House the motor driver of a soil drill, on the front of a frame that moves up and down. One a year, for dusty desert use.

Datum: the centre line of the frame's horizontal 20 mm tube, midway between its two M4 threads, which are 56 mm apart.

- The board is 90 × 66 × 1.6 mm, with 3.2 mm holes 4.5 mm in from its edges. Allow 25 mm above it for mated plugs.
- The motor's cable comes through an M12 elbow gland in the right side, seen from the front, and hangs down.
- Three 2.2 mm wires arrive from above.
- At the bottom of the travel, a fixed rail passes underneath: nothing may reach more than 52 mm below the datum.
- The board must be exchangeable in the field, from the front, with the case left in place.

The board goes in from the front, so the case is an open box with a separate lid. It measures 114 × 84 × 38 mm, with 2.5 mm walls. Its middle is 8 mm below the tube's centre line, so it ends 50 mm below and clears the fixed rail by 2 mm.

Two 4.5 mm holes in the back take the mounting screws. The board stands over them on 6 mm bosses, clear of the screw heads, with 27.9 mm left above it for plugs. Bosses and corner blocks have 2.3 mm holes for tapping screws.

The right wall has a 12.3 mm hole for the gland. The wires enter the top through a 9 mm hole, which is larger than they are and needs sealant to keep dust out.

Sintered PA12 makes the bosses and walls in one piece without tooling, and insulates the board.

The part in FreeCAD (millimetres):

```python
"""Driver case. Deep enough for the spindle's board with its plugs mated.

The origin is the middle of the back's outer face; seen from the front, x points right, y up and z toward the viewer.
The brief's datum, the middle of the tube, lies at (0, 8, -10).
"""

import FreeCAD as App
import Part
from FreeCAD import Vector

CLEAR = {2.9: 3.3, 3: 3.4, 4: 4.5, 4.2: 4.6, 5: 5.5, 6: 6.6, 8: 9}
PILOT = {2.9: 2.3, 4.2: 3.3}
PRINT_WALL = 2.5
PRINT_PLAY = 0.3
TUBE = 20
BOARD_EDGE = 4.5
SPINDLE_BOARD = (90, 66)
FRAME_TOP = 610
CASE = (114, 84, 38)
CASE_Z = 592
CASE_SCREW = 28
CASE_BOSS_H = 6
GLAND_D = 12
GLAND_AT = (4, 20)
X = Vector(1, 0, 0)
Y = Vector(0, 1, 0)
Z = Vector(0, 0, 1)


def corners_of(size, inset=0):
    return [(sx * (size[0] / 2 - inset), sy * (size[1] / 2 - inset)) for sx, sy in ((1, 1), (-1, 1), (-1, -1), (1, -1))]


def drill(spots, d, depth, way):
    """Holes from spots on a face whose outward normal is way."""
    return [Part.makeCylinder(d / 2, depth, spot, way * -1) for spot in spots]


def at_height(points, z):
    return [Vector(x, y, z) for x, y in points]


def board_holes(size, centre=(0, 0)):
    return [(centre[0] + x, centre[1] + y) for x, y in corners_of(size, BOARD_EDGE)]


HALF = TUBE / 2


def open_box(size, wall=PRINT_WALL, bosses=(), boss=9):
    """A printed box's room, less its screw bosses."""
    length, width, height = size
    room = Part.makeBox(length - 2 * wall, width - 2 * wall, height, Vector(wall - length / 2, wall - width / 2, wall))
    return room.cut([Part.makeBox(boss, boss, height, Vector(x - boss / 2, y - boss / 2, wall)) for x, y in bosses])


LID_SCREWS = corners_of(CASE, 6)
CASE_SCREWS = [(x, FRAME_TOP - HALF - CASE_Z) for x in (CASE_SCREW, -CASE_SCREW)]
CASE_EXIT_X, GLAND_PLACE = -30, Vector(CASE[0] / 2, *GLAND_AT)

case = Part.makeBox(*CASE, Vector(-CASE[0] / 2, -CASE[1] / 2, 0))
case = case.makeFillet(2, [e for e in case.Edges if e.BoundBox.ZLength > CASE[2] / 2])
case = case.cut(open_box(CASE, bosses=LID_SCREWS))
case = case.fuse([Part.makeCylinder(3.5, CASE_BOSS_H, p) for p in at_height(board_holes(SPINDLE_BOARD), PRINT_WALL)])
case = case.removeSplitter()

holes = drill([GLAND_PLACE], GLAND_D + PRINT_PLAY, PRINT_WALL, X)
holes += drill([Vector(CASE_EXIT_X, CASE[1] / 2, CASE[2] / 2 + 3)], 9, PRINT_WALL, Y)
holes += drill(at_height(board_holes(SPINDLE_BOARD), 0), PILOT[2.9], CASE[2], Z * -1)
holes += drill(at_height(LID_SCREWS, CASE[2]), PILOT[2.9], 11, Z)
holes += drill(at_height(CASE_SCREWS, 0), CLEAR[4], CASE[2], Z * -1)

result = case.cut(holes).removeSplitter()
Part.show(result)
```
